Design the joint between a leg and a cross rail in a drone's landing gear. The datum is the point where the two tubes' axes cross.
- The leg, an 18 mm tube with a 1 mm wall, runs straight through. An M3 bolt, 30 mm long with its nut, crosses it at the datum.
- The rail, a 16 mm tube with a 1 mm wall, leaves at 72° to the leg's upper part. It ends 15 mm from the datum and has an M3 cross hole at 30 mm.
- Both bolts are square to the plane of the two tubes.
- In a hard landing the rail pulls with 400 N, and it carries 100 N of tank and batteries at each end.
- Mud, sun and spray chemicals.
- Quantity: 800 a year.

With 800 a year and an odd angle of 72°, a mould beats milling each one. Glass-filled nylon is stiff enough and doesn't corrode the aluminium tubes.

The leg passes through a sleeve 38 mm long, bored 18.15 mm, with a wall of about 2.4 mm. For the rail I use a spigot inside the tube, so the rail's outside stays clear. It is 13.85 mm in diameter, enters 27 mm, and has a 16 mm shoulder for the rail's end. The rail bolt bears on it with 400 / (3 × 13.85) = 10 MPa.

A solid spigot would sink and warp as it cools. Pockets 8 mm wide from both sides leave a 2.5 mm web, with solid material kept round the bolt. Pockets and bolt pads face the same way as the bolts, with drafts of 1.5° and 2°, so both mould halves release them. The pads end 12 mm from the middle, so the 30 mm bolt reaches right through its nut.

CAD program (CadQuery, mm):

```python
"""Rail tee."""

import math
import cadquery as cq


def tan(a): return math.tan(math.radians(a))


CLEAR = {3: 3.4, 4: 4.5, 5: 5.5}  # ISO 273 medium
SLIP = 0.15
LEAD_IN = 0.5
SKID_D = 16
LEG_D = 18
SPLAY = 18
GEAR_WALL = 1
TEE_WALL, TEE_RUN, TEE_BRANCH, RAIL_SEAT, RAIL_BOLT, BOSS_D = 2.5, 38, 42, 15, 30, 9
SPIGOT_POCKET = 8
LEG_PAD = LEG_D / 2 + TEE_WALL + 0.5


def spun(*points):
    """A profile of (radius, z), revolved about z."""
    return cq.Workplane("XZ").polyline(points).close().revolve(360, (0, 0), (0, 1))


def pad(reach, d=BOSS_D):
    """A drafted bolt boss to each side."""
    return cq.Workplane("XZ").circle(d / 2 + reach * tan(2)).extrude(reach, both=True, taper=2)


def bolt_hole(z, size):
    return cq.Workplane("XZ", origin=(0, 0, z)).circle(CLEAR[size] / 2).extrude(40, both=True)


def rail_spigot():
    """Goes into the rail; cored from both sides, each way from its bolt."""
    r = SKID_D / 2 - GEAR_WALL - SLIP / 2
    p = spun((0, 0), (SKID_D / 2, 0), (SKID_D / 2, RAIL_SEAT), (r, RAIL_SEAT), (r, TEE_BRANCH - 1), (r - 1, TEE_BRANCH), (0, TEE_BRANCH))
    for s in (1, -1):
        for a, b in ((0, RAIL_BOLT - 3), (RAIL_BOLT + 3, TEE_BRANCH - TEE_WALL)):
            outline = cq.Sketch().rect(SPIGOT_POCKET, b - a).vertices().fillet(1)
            plane = cq.Plane(origin=(0, s * TEE_WALL / 2, (a + b) / 2), xDir=(1, 0, 0), normal=(0, s, 0))
            p = p.cut(cq.Workplane(plane).placeSketch(outline).extrude(SKID_D / 2, taper=-1.5))
    p = p.cut(bolt_hole(RAIL_BOLT, 3))
    return p.rotate((0, 0, 0), (0, 1, 0), SPLAY - 90)


def leg_bore():
    """The leg's socket, with a lead-in at each end."""
    r, h = (LEG_D + SLIP) / 2, TEE_RUN / 2
    return spun((0, -h), (r + LEAD_IN, -h), (r, -h + LEAD_IN), (r, h - LEAD_IN), (r + LEAD_IN, h), (0, h))


result = (
    rail_spigot()
    .union(cq.Workplane("XY").circle(LEG_D / 2 + TEE_WALL).extrude(TEE_RUN / 2, both=True))
    .union(pad(LEG_PAD))
    .cut(leg_bore())
    .cut(bolt_hole(0, 3))
)
```
